Behind the brake of a robot's wrist drive, one part must carry a bearing, a position reader and a circuit board, and lead away the board's heat.

Heights are from the brake's rear face, away from the motor.
- Brake: Ø68, 14 mm thick. The motor casing in front of it is also Ø68 for 4.5 mm. Three M3 × 30 screws on Ø61 pass through the brake into the casing.
- A spinning encoder and its reader fill Ø53.2 up to 7 mm.
- Bearing, 26 mm outside and 5 mm wide: lower face at 8 mm.
- Reader: two M2.5 screws at radius 19, 44° apart.
- Board: underside at 23 mm, on three 8 mm M3 pillars on Ø68, midway between the brake screws.
- Motor and brake leads rise at the rim, 163° counter-clockwise from a brake screw, seen from the board. The encoder's plug passes a 9 mm hole.
- Outside limit Ø77. 300 a year.

Everything here is centred on one axis, so the part is turned from 6061 bar, which also conducts heat well. The holes are drilled and tapped on the mill.

A skirt, Ø76 outside and 3.9 mm thick, slides over the brake and 4 mm onto the motor casing. It centres the bell. With heat paste in its 0.15 mm of play, it leads the board's heat into the casing.

Inside, a Ø55 recess 8 mm high clears the spinning encoder. The floor above is 7 mm thick: 5 mm for the bearing's seat and a 2 mm lip that stops it. The top face is then at 15 mm, which puts the board at 23 on its pillars.

The brake's screws clamp the bell too. Their heads are sunk 4.5 mm, so a 30 mm screw reaches 5.5 mm into the casing. These holes and the pillars' threads lie in the thick ring outside the recess. A 10 mm notch in the rim passes the motor's and brake's leads.

The part in CadQuery (millimetres):

```python
"""Small encoder bell. z points away from the motor, and the brake's rear face lies at z = 96."""

import cadquery as cq

FIT = 0.04
POSTS = 3
POST_ANGLE, LEAD_ANGLE, READER_ANGLES, READER_SPREAD = 60, 163, (300, 250), 22
PITCH, CLEAR, HEAD = 0.5, 3.4, 5.5  # M3

wall_z, bearing = 73, (37, 7)
brake_d, brake_t, brake_pcd = 68, 14, 61
ring, tube_bearing = (38, 30), (26, 5)
bell_d, skirt, lead_way, post_pcd = 76, 55, 10, 68

can_z = wall_z + bearing[1] + 2
brake_z = can_z + brake_t
bell_z = brake_z + 8
top_z = bell_z + tube_bearing[1] + 2

REGISTER = 4  # how far the bell's skirt reaches over the can
BELL_PORT, BELL_SINK, POST_TAP = 9, 4.5, 8  # the port passes the motor encoder's plug
BELL_PLAY = 0.15  # of the skirt on can and brake, filled with heat paste

pilot, bearing_r, hem = (brake_d + BELL_PLAY) / 2, (tube_bearing[0] + FIT) / 2, can_z - REGISTER
bell_profile = [
    (pilot + 0.4, hem),
    (bell_d / 2 - 0.5, hem),
    (bell_d / 2, hem + 0.5),
    (bell_d / 2, top_z - 0.5),
    (bell_d / 2 - 0.5, top_z),
    (bearing_r - 1.5, top_z),
    (bearing_r - 1.5, top_z - 2),
    (bearing_r, top_z - 2),
    (bearing_r, bell_z + 0.4),
    (bearing_r + 0.4, bell_z),
    (skirt / 2, bell_z),
    (skirt / 2, brake_z),
    (pilot, brake_z),
    (pilot, hem + 0.4),
]

# carries the cable tube's bearing, the output encoder's reader and the board; its skirt centres the brake and, with heat paste, leads the board's heat into the can
bell = cq.Workplane("XZ").polyline(bell_profile).close().revolve(360, (0, 0), (0, 1))

top = cq.Workplane("XY", origin=(0, 0, top_z))

bell = (
    bell.copyWorkplane(top)
    .polarArray(brake_pcd / 2, 0, 360, POSTS)
    .cboreHole(CLEAR, HEAD + 1, BELL_SINK, top_z - brake_z)
)
bell = (
    bell.copyWorkplane(top)
    .polarArray(post_pcd / 2, POST_ANGLE, 360, POSTS)
    .cboreHole(2.5, 3, POST_TAP, POST_TAP + 3 * PITCH)
)
# screws of the output encoder's reader
bell = (
    bell.copyWorkplane(top)
    .polarArray(ring[1] / 2 + 4, READER_ANGLES[1] - READER_SPREAD, 2 * READER_SPREAD, 2)
    .hole(2.5, top_z - bell_z)
)
bell = (
    bell.copyWorkplane(top)
    .polarArray(ring[0] / 2 + 3.5, READER_ANGLES[0] + 45, 360, 1)
    .hole(BELL_PORT, top_z - bell_z)
)
# the notch that keeps the leads of motor and brake inside the cartridge's outline
bell = (
    bell.copyWorkplane(top)
    .polarArray(bell_d / 2 - 1.5, LEAD_ANGLE, 360, 1)
    .hole(lead_way)
)

result = bell
```
